- Job: the floor of an open display case that hangs on a wall or stands on furniture. It joins the two sides and carries the dividers.
- Datums: floor surface, left side's inner face, front edge.
- Sides: inner faces 305 mm apart, 89 mm deep, lower ends 19 mm below the floor surface. Each has two holes for 6 x 30 mm dowels, 13 mm deep, centred 9.5 mm below the floor surface and 12.5 and 76.5 mm from the front.
- Two upright dividers, 6 ±0.1 mm thick and 85 mm deep from the front, centred 84.5 and 172 mm from the left. Their ends reach 2.9 mm below the floor surface.
- Back panel: 4 mm thick, flush with the sides' rear edges, reaching 9.2 mm below the floor surface.
- Load: 10 N on the floor and up to 56 N through the dividers; sag at most 0.5 mm.
- Heated rooms; stained-wood look.
- 500 a year.

The sides' 89 mm depth and the 19 mm below the floor match a dressed pine board, so I crosscut that to 305 mm with the grain lengthwise. Its underside then lies flush with the side ends, and the case stands flat.

Sag is no problem: 66 N at mid-span gives 66 x 305³ / (48 x 9,000 x 50,900) = 0.09 mm.

The rest is routed and bored:

- Two dadoes, 6.2 mm wide and 3 mm deep, take the dividers with 0.2 mm for glue across the sheet and 0.1 mm under it. They run right through, so the cutter needs no stopped ends.
- A rebate 4 mm deep and 9.5 mm high takes the back, with 0.3 mm spare at its edge.
- Two 6.1 mm holes in each end are 18 mm deep. With the sides' 13 mm that makes 31 mm for a 30 mm dowel, so the joint closes before the dowel bottoms.

The long edges of the underside have a 1 mm radius so that the lacquer holds there.

The model, in CadQuery:

```python
"""Bottom, the right way up.

x runs to the right from mid-length, y back from the front edge, z up from the underside.
The left side's inner face is at x = -152.5 and the floor surface at z = 19.
"""

import cadquery as cq

WIDTH = 343
DEPTH = 89
BOARD = 19  # dressed 1 x 4 pine
SHEET = 6  # veneered MDF of the grid, calibrated to +-0.1; each lot is gauged, and the grooves follow this size
BACK = 4  # plywood of the back
EASE = 1  # radius on the frame's outer edges
INNER_W = WIDTH - 2 * BOARD
INNER_D = DEPTH - BACK
RIGHT_BAY = 130
LEFT_BAY = INNER_W - RIGHT_BAY - SHEET
LONG_X = (LEFT_BAY - RIGHT_BAY) / 2
SHORT_X = (LEFT_BAY - INNER_W) / 2
FIT = 0.2  # room for glue across a groove
GROOVE = SHEET + FIT
DADO = 3  # depth in the frame
DOWEL_HOLE = 6.1
DOWEL_PITCH = 64
DOWEL_IN_RAIL = 18
DOWEL_Y = [(DEPTH + s * DOWEL_PITCH) / 2 for s in (-1, 1)]
REBATE = 9.5
FROM_FRONT = (True, False, False)
hand = 1

rail = (
    cq.Workplane("XY")
    .box(INNER_W, DEPTH, BOARD, centered=FROM_FRONT)
    .faces("<Z")
    .edges("|X")
    .fillet(EASE)
)

grooves = (
    cq.Workplane("XY", origin=(0, 0, BOARD - DADO))
    .pushPoints([(hand * x, 0) for x in (SHORT_X, LONG_X)])
    .box(GROOVE, DEPTH, DADO, centered=FROM_FRONT)
)

# rebate
rebate = cq.Workplane("XY", origin=(0, INNER_D, BOARD - REBATE)).box(
    INNER_W, BACK, REBATE, centered=FROM_FRONT
)

# dowel holes
dowels = (
    cq.Workplane("YZ", origin=(-INNER_W / 2, 0, BOARD / 2))
    .pushPoints([(y, 0) for y in DOWEL_Y])
    .circle(DOWEL_HOLE / 2)
    .extrude(DOWEL_IN_RAIL)
)

result = rail.cut(grooves).cut(rebate).cut(dowels).cut(dowels.mirror("YZ"))
```
